A robot's hollow cast arm has two identical hand openings through which its cables are threaded. Each needs a removable lid.

- Datum: the opening's centre. The opening is 56 × 100 mm with 22 mm corner radii.
- The milled pad round it is 95 × 139 mm.
- Four M5 tapped holes, 8.5 mm deep, at ±36 and ±52 mm.
- A rubber gasket, 1.2 mm thick when squeezed, lies between pad and lid.
- The screws are M5 × 10 with button heads.
- The joint must keep out water at 1 m depth, with wet grit and regular washing.
- No other load but a technician's hand.
- The lids are opened only for service.
- 3,000 a year, two to each robot.

Water at 1 m presses with only 0.01 N/mm², about 52 N on the whole opening. The lid's real task is to press the gasket evenly between four screws that stand 72 and 104 mm apart.

A flat 2 mm sheet on a gasket of solid rubber is too thin for this. To squeeze solid rubber from 1.5 to 1.2 mm takes about 0.7 N/mm² even where it can slip freely, or 25 N on each millimetre of the two long borders together. Over the 104 mm between screws that load would bow the sheet by about 3 mm, ten times the squeeze, so the gasket would go slack halfway and let water in.

A thicker lid alone is no cure. Solid rubber must flow sideways to get thinner, and friction holds a dry border that is 18 mm wide and only 1.5 mm thick. It then takes over 10 N/mm², or about 70 kN on the whole gasket, where four M5 screws give some 25 kN.

So the lid is 3 mm sheet of DC01, and the gasket's designer is asked for soft closed-cell rubber foam, 2 mm thick, with a 10 mm hole at each screw. In each hole lies a steel spacer ring, 5.5 × 10 × 1.2 mm, on which the screw is tightened. The lid keeps water out only with that gasket. Such foam takes about 0.1 N/mm², or 3.6 N on each millimetre of the two borders. That bows the lid by 0.13 mm and leaves 0.67 mm of the 0.8 mm squeeze halfway. A 2 mm lid would bow by 0.43 mm and lose over half of it.

Sheet and gasket take 4.2 mm of the M5 × 10 screws and leave 5.8 mm in the thread, clear of the bottom.

The lid measures 92 × 136 mm, so it overlaps the opening by 18 mm on every side and stays inside the milled pad. Corners of 20 mm radius leave nothing sharp to catch a sleeve. The four holes are 5.5 mm.

It is laser-cut, so it needs no press tool. Tumbling breaks the edges, because paint pulls thin on a sharp edge and rust would start there.

The model, in CadQuery:

```python
"""Arm lid."""

import cadquery as cq

CLEAR = {3: 3.4, 4: 4.5, 5: 5.5, 6: 6.6, 8: 9, 10: 11, 12: 13.5, 14: 15.5}  # ISO 273, medium
LID = (92, 136)
LID_THICK = 3  # at 2 it would bow by over half the foam gasket's squeeze
LID_SCREWS = [(u, v) for u in (-36, 36) for v in (-52, 52)]

result = (
    cq.Workplane("XY")
    .box(*LID, LID_THICK, centered=(True, True, False))
    .edges("|Z")
    .fillet(20)
    .faces(">Z")
    .workplane(origin=(0, 0, LID_THICK))
    .pushPoints(LID_SCREWS)
    .hole(CLEAR[5])
)
```
